The outer end of a steel lever on the front of a pendant needs a support 5.25 mm high. It stands on a 0.8 mm brass plate, on an ear of 3 mm radius with a 3 mm seat through its centre. Behind the plate come a loose 0.5 mm steel sheet with a 3.2 mm hole, which the support should also locate, and the face of a nut. An M2 screw runs from the lever through the support into the nut. A thumb can put up to 50 N straight down on the lever's elbow, 22 mm to the side of this support; the lever's other end is screwed to a post of its own. It is exposed to sweat; 200 are used a year.

A plain tube that fitted the seat would slide through it onto the nut, so the pillar has a shoulder. The body is 4 mm in diameter and 5.25 mm long; it overlaps the 3 mm seat by 0.5 mm all round and stays well inside the ear.

The spigot is 2.95 mm in diameter and 1.2 mm long. It passes the plate, locates the loose sheet and ends 0.1 mm before the nut, so the shoulder takes the clamp load. The bore is 2.1 mm, close on the screw.

I turn it from brass bar, which cuts easily and matches the plate. With the whole 50 N on it, the body sees 50 / 9.1 mm² = 5.5 MPa in plain compression, and the narrow shoulder about 50 / 5.5 mm² = 9 MPa.

Bending counts for more. If each end of the lever takes half the thumb's load, the pillar is bent by 25 N × 22 mm = 550 N·mm. The body bears that: 550 / 5.81 mm³ = 95 MPa. It is the shoulder that sets the diameter. With a 3.6 mm body its edge sees 550 / 2.37 mm³ = 232 MPa, and some 400 N of clamp load from the screw adds 400 / 3.1 mm² = 129 MPa, at least 361 MPa in all. Half-hard brass yields at about 300 MPa, so that edge can dent and the screw slacken. With the 4 mm body the bending at the edge is 550 / 4.3 mm³ = 128 MPa and the clamp load gives 400 / 5.5 mm² = 73 MPa. As that is less than the bending, the shoulder lifts on one side and only about half of it bears; its edge then sees 550 / 2.15 mm³ = 256 MPa, which stays below yield.

The part in CadQuery (millimetres):

```python
"""Long pillar."""

import cadquery as cq

PLATE_T = 0.8
SECTOR_T = 0.5
GREAT_T = 1.5
END_PLAY = 0.15
M2_CLOSE = 2.1
SPIGOT_L = PLATE_T + SECTOR_T - 0.1
POST_FLANGE = 1.9
GREAT_JOURNAL_L = GREAT_T + END_PLAY
POST_H = POST_FLANGE + GREAT_JOURNAL_L
SPACER_L = 1.7
LONG_PILLAR_D = 4  # leaves a shoulder wide enough for the lever's bending
PILLAR_D = 2.95
LEVER_LIFT = POST_H + SPACER_L

result = (
    cq.Workplane("XY", origin=(0, 0, -SPIGOT_L))
    .circle(PILLAR_D / 2)
    .extrude(SPIGOT_L)
    .faces(">Z")
    .workplane()
    .circle(LONG_PILLAR_D / 2)
    .extrude(LEVER_LIFT)
    .faces(">Z")
    .workplane()
    .hole(M2_CLOSE)
)
```
